- Small gear on the motor shaft of a toy car, driving a larger one on the axle.
- Shaft: plain steel, 2 mm, ending 9.5 mm from the motor's face (datum). A bracket takes up the first 2 mm. A hand pushes the pinion on.
- Mating gear: acetal, 50 teeth, module 0.5, 20°, addendum 1.1 modules, dedendum 1.5, each tooth thinned by 0.07 mm. It is 1.6 wide, with its middle 7.8 from the datum, and floats by 0.25 each way.
- Centres: 16.25 nominal, 16.04 to 16.46 with all play.
- Reduction between 3.5 and 4 to 1.
- 8,000 rpm free; 1.8 mN m stalled. Runs dry, indoors.
- 30,000 a year.

Fourteen teeth give 50/14 = 3.57:1 and a theoretical centre distance of 16 mm, a little under the 16.25 asked for.

So few teeth can be undercut by a mate with long tips. The rule for a rack, the strictest mate, asks for a profile shift of 1.1 - 7 x sin² 20° = 0.28, so I take 0.3. Thinning by 0.07 mm keeps the mesh free at the closest centres.

Acetal runs dry against a plastic gear, and moulding gives teeth and bore in one shot.

The pinion is 5 mm wide and sits flush with the shaft's end. It thus covers the 1.6 mm gear with 0.9 mm to spare on the narrower side, more than the float.

The bore guides the shaft at 2.02 mm and grips it on a land of 1.9 mm, 1.2 long. A full-length grip would take far more force to push on.

The part in build123d (millimetres):

```python
"""Pinion; z = 0 is its end towards the motor, 4.5 from the motor's face, and z points away from the motor."""

import math
from build123d import *

SIDES = (-1, 1)
MODULE, PRESSURE_ANGLE = 0.5, 20
PINION_TEETH = 14
PINION_SHIFT = 0.3
DEDENDUM = 1.5
THINNING = 0.07             # off each tooth's thickness
ROOT_ROUND = 0.4 * MODULE   # depth of the rounded bottom of a gap
PINION_W = 5
BORE_D, GUIDE_D, LEAD_IN = 1.9, 2.02, 0.3
ACETAL_GRIP = 1.2
DRAFT = 1


def lean(height):
    """What a drafted face of this height gives up."""
    return height * math.tan(math.radians(DRAFT))


def polar(radius, angle):
    return radius * math.cos(math.radians(angle)), radius * math.sin(math.radians(angle))


def outline(points):
    """The face inside these corners, turned to look up."""
    face = Face(Wire.make_polygon(points))
    return face if face.normal_at().Z > 0 else -face


def gear_face(teeth, shift=0, addendum=1):
    """Involute teeth, the first of them on +x."""
    pitch_r = MODULE * teeth / 2
    base_r, tip_r, root_r = pitch_r * math.cos(math.radians(PRESSURE_ANGLE)), pitch_r + (addendum + shift) * MODULE, pitch_r - (DEDENDUM - shift) * MODULE
    thickness = MODULE * (math.pi / 2 + 2 * shift * math.tan(math.radians(PRESSURE_ANGLE))) - THINNING
    round_r = root_r + ROOT_ROUND
    foot_r = max(base_r, round_r)

    def involute(r):
        roll = math.acos(base_r / r)
        return math.degrees(math.tan(roll) - roll)

    def half(r):
        return math.degrees(thickness / 2 / pitch_r) + involute(pitch_r) - involute(max(r, base_r))

    radii, step = [foot_r + (tip_r - foot_r) * (k / 4) ** 1.5 for k in range(5)], 360 / teeth
    with BuildSketch() as face:
        with BuildLine():
            for middle in (k * step for k in range(teeth)):
                for side in SIDES:
                    Spline(*[polar(r, middle + side * half(r)) for r in radii])
                    if round_r < foot_r:
                        Line(*[polar(r, middle + side * half(r)) for r in (round_r, foot_r)])
                ThreePointArc(*[polar(tip_r, middle + k * half(tip_r)) for k in (-1, 0, 1)])
                ThreePointArc(polar(round_r, middle + half(round_r)), polar(root_r, middle + step / 2), polar(round_r, middle + step - half(round_r)))
        make_face()
    return face.sketch


def guide_length(length, grip, through=True):
    """From a bore's mouth to the land that grips."""
    return length - grip - LEAD_IN * through


def press_bore(length, grip, through=True):
    """The room of a bore for a 2 mm shaft that enters at z = 0: lead-in, drafted guide, and the land that grips."""
    r, guide, land = BORE_D / 2, GUIDE_D / 2, guide_length(length, grip, through)
    mouth = guide + lean(land) / 2
    with BuildPart() as bore:
        with BuildSketch(Plane.XZ):
            add(outline([(0, 0), (mouth + LEAD_IN, 0), (mouth, LEAD_IN), (guide, land - LEAD_IN), (r, land), (r, land + grip),
                         *[(r + LEAD_IN, length)] * through, (0, length)]))
        revolve(axis=Axis.Z)
    return bore.part


teeth = gear_face(PINION_TEETH, PINION_SHIFT)
with BuildPart() as pinion:
    extrude(teeth, amount=PINION_W, dir=(0, 0, 1))
    add(press_bore(PINION_W, ACETAL_GRIP), mode=Mode.SUBTRACT)

result = pinion.part
```
